A small mast holds a 30 g GPS above a quadcopter and folds forward for packing. Two identical side pieces, which are this job, join its foot to its head. Both blocks are 7 mm thick and sit between them.

Measure from the hinge, an M3 bolt, with the mast raised and leaning back 31°:
- M2.5 bolts through the head lie 65.5 and 74.5 mm up the leaning line.
- An M2.5 bolt with the stop sleeve lies 8.4 mm behind the hinge and 8.6 mm above it.
- The GPS plate's level underside is 67.5 mm above the hinge.
- A fixed plate lies 5.2 mm below the hinge, and the mast swings 111° forward over it.

An 8 mm disc spring under the hinge's nut presses the side pieces on to the foot with 186 N. The friction, 0.23 N·m, steadies the mast.

The craft makes 1,000 a year, so we need 2,000.

With the GPS about 34 mm behind the hinge, its weight gives only 10 N·mm, or 0.8 N on the stop sleeve 12 mm away. Folding the mast by hand against the hinge's friction takes more, 230 N·mm, which bends the two strips to about 7 MPa at the hinge hole. Phenolic laminate bears over ten times that. Thin sheet is enough, so I rout the strip from 1.2 mm phenolic laminate. It is flat, and the same piece serves on both sides.

The strip is about 11 mm wide along most of its length. At the hinge its end has a radius of 4.7 mm, which turns 0.5 mm clear of the plate below. A lobe of 3 mm radius surrounds the stop bolt and leaves 1.6 mm of sheet round its 2.7 mm hole.

The top is cut level, not square to the strip, and ends 0.1 mm under the GPS plate. The holes in strip and head are both 0.2 mm wider than their bolts, so a strip can slip up by 0.2 mm and stand 0.1 mm proud. Push the head up while its bolts are tightened: the gap then grows to 0.3 mm, and the plate seats on the head block and can't rock on the strips. A slot of 20 x 2.5 mm lightens the middle. Two 2 mm holes lie above it.

CAD program (CadQuery, mm):

```python
"""Mast strip."""

from math import asin, atan2, cos, degrees, dist, hypot, radians, sin, tan
import cadquery as cq

THIN = 1.2
M25, M3 = 2.5, 3
CLEAR = {M25: 2.7, M3: 3.2}
LEG_HOLE_D = 2
MAST_LEAN = 31
MAST_H = 67.5
MAST_W = 11
MAST_END_R = 4.7
MAST_STOP = (-8.4, 8.6)
MAST_HEAD_BOLTS = (65.5, 74.5)  # along the strip
MAST_HOLES, MAST_SLOT = [(59, -3), (48.5, 2.5)], (28, 0, 20, 2.5)  # along and across the strip


def polar(r, angle, centre=(0, 0)):
    return (centre[0] + r * cos(radians(angle)), centre[1] + r * sin(radians(angle)))


def bearing(point, centre=(0, 0)):
    return degrees(atan2(point[1] - centre[1], point[0] - centre[0]))


def turned(point, angle, shift=(0, 0)):
    return polar(hypot(*point), bearing(point) + angle, shift)


def belt(wheels):
    """The outline of a belt laid anticlockwise round circles (x, y, r); a negative r is a hollow."""
    spans = []
    for a, b in zip(wheels, wheels[1:] + wheels[:1]):
        way = bearing(b, a) - degrees(asin((b[2] - a[2]) / dist(a[:2], b[:2])))
        spans.append((polar(a[2], way - 90, a), polar(b[2], way - 90, b), way))
    outline = cq.Workplane("XY").moveTo(*spans[-1][1])
    for wheel, (_, _, before), (leave, end, after) in zip(wheels, spans[-1:] + spans, spans):
        sweep = (after - before) % 360 if wheel[2] > 0 else -((before - after) % 360)
        outline = outline.threePointArc(polar(wheel[2], before + sweep / 2 - 90, wheel), leave).lineTo(*end)
    return outline.close()


def on_mast(along, across=0):
    return turned((along, -across), 90 + MAST_LEAN)


lean, corner = radians(MAST_LEAN), 1
height = MAST_H - corner - 0.1  # the strips end just under the GPS plate
top = [(side * (MAST_W / 2 - corner) / cos(lean) - height * tan(lean), height, corner) for side in (1, -1)]
slot_along, slot_across, slot_length, slot_width = MAST_SLOT

result = (
    belt([(0, 0, MAST_END_R), (*on_mast(MAST_W), MAST_W / 2), *top, (*MAST_STOP, 3)])
    .extrude(THIN)
    .faces(">Z")
    .workplane(origin=(0, 0, 0))
    .pushPoints([(0, 0)])
    .hole(CLEAR[M3])
    .pushPoints([MAST_STOP, *map(on_mast, MAST_HEAD_BOLTS)])
    .hole(CLEAR[M25])
    .pushPoints([on_mast(*p) for p in MAST_HOLES])
    .hole(LEG_HOLE_D)
    .pushPoints([on_mast(slot_along, slot_across)])
    .slot2D(slot_length, slot_width, 90 + MAST_LEAN)
    .cutThruAll()
)
```
